A glass syringe must lie still while a motor pushes its plunger, yet lift out by hand for filling; this bridge holds it, three a year. The datum is the pump's middle at shelf level, with x toward the motor. The syringe's axis runs along x, 34.3 mm up: barrel 7.8 mm, flange 20 mm and 3 thick with its middle at x = 2.2, and a 3 mm rod behind it. The bridge stands on two blocks, 70 x 23 mm (x from -39.3 to 30.7) and 22 high, 51 mm to each side, with M6 bolts at x = -27 and 23. A table passes under it at 20 mm height, and a pusher 76.2 mm wide comes forward to x = 16.5. The plunger pushes with up to 15 N toward -x, and any slack in the barrel becomes a dosing error.

All seats open upward, so the syringe drops in, and the part prints in PETG on its underside without support.

A cross bar 26 mm long carries the syringe, and a foot on each block takes two bolts. The bar ends at x = 12.2, which is 4.3 mm short of the pusher. The two inner corners on the -x side have 5 mm radii.

The flange sits in a slot 3.3 mm wide. Its front face bears on a solid wall 4.5 mm thick, which takes the 15 N. The 0.3 mm of play would show whenever the plunger reverses, so two ball plungers, 7.5 mm either side of the axis, press the flange against that wall. They screw into heat-set inserts from behind.

The barrel's cradle is 8.2 mm wide and the rod's 4.4. The top lies at 37.3, only 3 mm above the axis, so fingers can grip the flange. The bolt heads and washers sink 10 mm and stay below the top.

CAD program (CadQuery, mm):

```python
"""Barrel yoke."""

import cadquery as cq

CLEAR = {2: 2.4, 2.5: 2.9, 3: 3.4, 4: 4.5, 5: 5.5, 6: 6.6}
INSERT_L, INSERT_D = {2: 4, 3: 4, 5: 6, 6: 8}, {2: 3, 3: 4, 5: 6.4, 6: 8}  # heat-set inserts: length and seat
WASHER_SEAT = 12.4
SLIP = 0.2
WING_X, WING_W, PUMP_RISER_W, PUMP_RISER_H, YOKE_H, YOKE_BAR = (-39.3, 30.7), 125, 23, 22, 15.3, (-13.8, 12.2)
WING_Y = WING_W / 2 - PUMP_RISER_W / 2
PUMP_BOLT_XS, PUMP_BOLT_SINK = (-27, 23), 10
SYRINGE_Z = 34.3
FLANGE_X = 2.2
DISC_D = 20
DISC_T = 3
BARREL_D = 7.8
ROD_SLOT = 4.4
YOKE_NOTCH, YOKE_R, SET_SCREW_Z = (10, 20), 5, 33.3
YOKE_SCREWS = [(y, SET_SCREW_Z) for y in (-7.5, 7.5)]
FLANGE_PLAY = 0.3


def pad(x, width, z, ys=(0,)):
    """Pads between the given limits in x and z, centred on each of ys."""
    return (
        cq.Workplane("XY", origin=(sum(x) / 2, 0, z[0]))
        .pushPoints([(0, y) for y in ys])
        .rect(x[1] - x[0], width)
        .extrude(z[1] - z[0])
    )


def cradle(x, z, d, top):
    """An open, round-bottomed seat along x for something of diameter d whose axis lies at height z."""
    return (
        cq.Workplane("YZ", origin=(x[0], 0, 0))
        .moveTo(-d / 2, top)
        .lineTo(-d / 2, z)
        .threePointArc((0, z - d / 2), (d / 2, z))
        .lineTo(d / 2, top)
        .close()
        .extrude(x[1] - x[0])
    )


def pump_holes(sides):
    return [(x, side * WING_Y) for x in PUMP_BOLT_XS for side in sides]


top = PUMP_RISER_H + YOKE_H
height, notch = (PUMP_RISER_H, top), YOKE_BAR[0] + YOKE_NOTCH[0]

part = (
    pad(YOKE_BAR, WING_W, height)
    .union(pad(WING_X, PUMP_RISER_W, height, (-WING_Y, WING_Y)))
    .edges("|Z")
    .edges(cq.selectors.BoxSelector((YOKE_BAR[0] - 1, -WING_Y, PUMP_RISER_H), (YOKE_BAR[0] + 1, WING_Y, top)))
    .fillet(YOKE_R)
)
part = (
    part.copyWorkplane(cq.Workplane("XY", origin=(0, 0, top)))
    .pushPoints(pump_holes((-1, 1)))
    .cboreHole(CLEAR[6], WASHER_SEAT, PUMP_BOLT_SINK)
)
part = (
    part.copyWorkplane(cq.Workplane("XY", origin=(0, 0, top)))
    .pushPoints([(sum(PUMP_BOLT_XS) / 2, side * WING_Y) for side in (-1, 1)])
    .hole(CLEAR[6], 3)
)
part = (
    part.cut(pad((YOKE_BAR[0], notch), YOKE_NOTCH[1], (SYRINGE_Z - BARREL_D / 2, top)))
    .cut(cradle((notch, FLANGE_X), SYRINGE_Z, BARREL_D + 2 * SLIP, top))
    .cut(cradle((FLANGE_X - DISC_T / 2, FLANGE_X + DISC_T / 2 + FLANGE_PLAY), SYRINGE_Z, DISC_D + 2 * SLIP, top))
    .cut(cradle((FLANGE_X, YOKE_BAR[1]), SYRINGE_Z, ROD_SLOT, top))
)
# Seats for heat-set inserts, with the screw's way running on to the flange
part = (
    part.copyWorkplane(cq.Workplane("YZ", origin=(YOKE_BAR[1], 0, 0)))
    .pushPoints(YOKE_SCREWS)
    .cboreHole(3 + 0.3, INSERT_D[3], INSERT_L[3], depth=YOKE_BAR[1] - FLANGE_X)
)

result = part
```
